This rod joins the piston of a small air cylinder to the crosshead that moves a gripper's jaws.

- Both ends stand in 4 mm sockets, 4.5 mm deep in the piston and 3.75 mm deep in the crosshead. The socket floors are 27.3 mm apart.
- An M2.5 screw comes through each floor and reaches up to 5.7 mm into the rod.
- It slides in a bronze bush of 4.03 mm bore and through a four-lobed nitrile seal of 3.68 mm inside diameter. An O-ring of 3.8 mm inside diameter seals it in the piston.
- Loads: 90 N push, 80 N pull, and 1,340 N mm of bending in the bush when one jaw jams.
- Millions of strokes, greased, -10 to 80 °C, 800 a year.

The surface has to last against a seal and a bronze bush, and the core has to take bending. Stainless 420 does both once hardened. The rod is turned, tapped, hardened and then ground to 3.98 mm for seal and bush.

Bending is worst in the bush, where the end thread has already hollowed the rod: 1,340/5.2 = about 260 MPa, which hardened 420 carries. The shank keeps its full diameter into both sockets, so beyond their tightening the screws see only the pull, 80 N on 3.4 mm², or 24 MPa.

Each end has a 20 degree ramp down to 3.48 mm. That is smaller than either ring's bore, so the rings ride up it instead of being cut. The threads are 6.5 mm deep in holes of 8 mm, so neither screw bottoms. Both ends are alike: one set-up serves for both, and the rod can't be fitted the wrong way round.

The model, in CadQuery:

```python
"""Piston rod. Alike at both ends, each with a ramp for the seal and a blind thread"""

import math
import cadquery as cq

M2_5 = {"d": 2.5, "pitch": 0.45, "core": 2.05, "mouth": 2.7}
DRILL_ANGLE = 118
PIVOT_X = 40.1
SETBACK = 6
CLOSE_TRAVEL = 0.6
DRIVE_X = PIVOT_X - SETBACK
ARM_R = 2.25
SEAL_ROOM = 2
RING_X = 0.9
RING_T = 1
PLUG_L = 2.7
REAR_BUMPER_T = 1.5
RECESS_DEPTH = 0.9
BACK_LAND = 0.6
FRONT_LAND = 0.7
GUIDE_ROOM = 1.6
NOSE_L = 1.5  # the piston's nose, in whose end the rod's socket opens
ROD_D, ROD_TAP, ROD_DRILL, ROD_LEAD, ROD_RAMP = 3.98, 6.5, 8, 0.25, 20  # the ramps start inside the seals' bores
PISTON_SOCKET = 4.5
DRIVER_SOCKET = 3.75
PLUG_X = RING_X + RING_T
REAR_BUMPER_X = PLUG_X + PLUG_L - RECESS_DEPTH
PISTON_X = REAR_BUMPER_X + REAR_BUMPER_T + CLOSE_TRAVEL
SEAL_LAND = 2 * BACK_LAND + GUIDE_ROOM
CROWN_L = SEAL_LAND + SEAL_ROOM + FRONT_LAND
PISTON_L = CROWN_L + NOSE_L
ROD_X = PISTON_X + PISTON_L - PISTON_SOCKET
ROD_L = DRIVE_X - ARM_R + DRIVER_SOCKET - ROD_X


def point_length(d):
    """Length of a twist drill's point."""
    return d / 2 / math.tan(math.radians(DRILL_ANGLE / 2))


def ramp_length(rise, angle):
    return rise / math.tan(math.radians(angle))


def tapped(thread, depth, drill_depth):
    """A chamfered thread down from the origin, with the tap drill's hole below it."""
    d, core, mouth = thread["d"], thread["core"], thread["mouth"]
    return (
        cq.Workplane("XZ")
        .polyline([
            (0, 0),
            (mouth / 2, 0),
            (d / 2, -(mouth - d) / 2),
            (d / 2, -depth),
            (core / 2, -depth),
            (core / 2, -drill_depth),
            (0, -drill_depth - point_length(core)),
        ])
        .close()
        .revolve(360, (0, 0), (0, 1))
    )


ramp = ramp_length(ROD_LEAD, ROD_RAMP)
thread_hole = tapped(M2_5, ROD_TAP, ROD_DRILL)
rod = (
    cq.Workplane("XZ")
    .polyline([
        (0, 0),
        (ROD_D / 2 - ROD_LEAD, 0),
        (ROD_D / 2, ramp),
        (ROD_D / 2, ROD_L - ramp),
        (ROD_D / 2 - ROD_LEAD, ROD_L),
        (0, ROD_L),
    ])
    .close()
    .revolve(360, (0, 0), (0, 1))
    .cut(thread_hole.mirror("XY"))
    .cut(thread_hole.translate((0, 0, ROD_L)))
)

result = rod
```
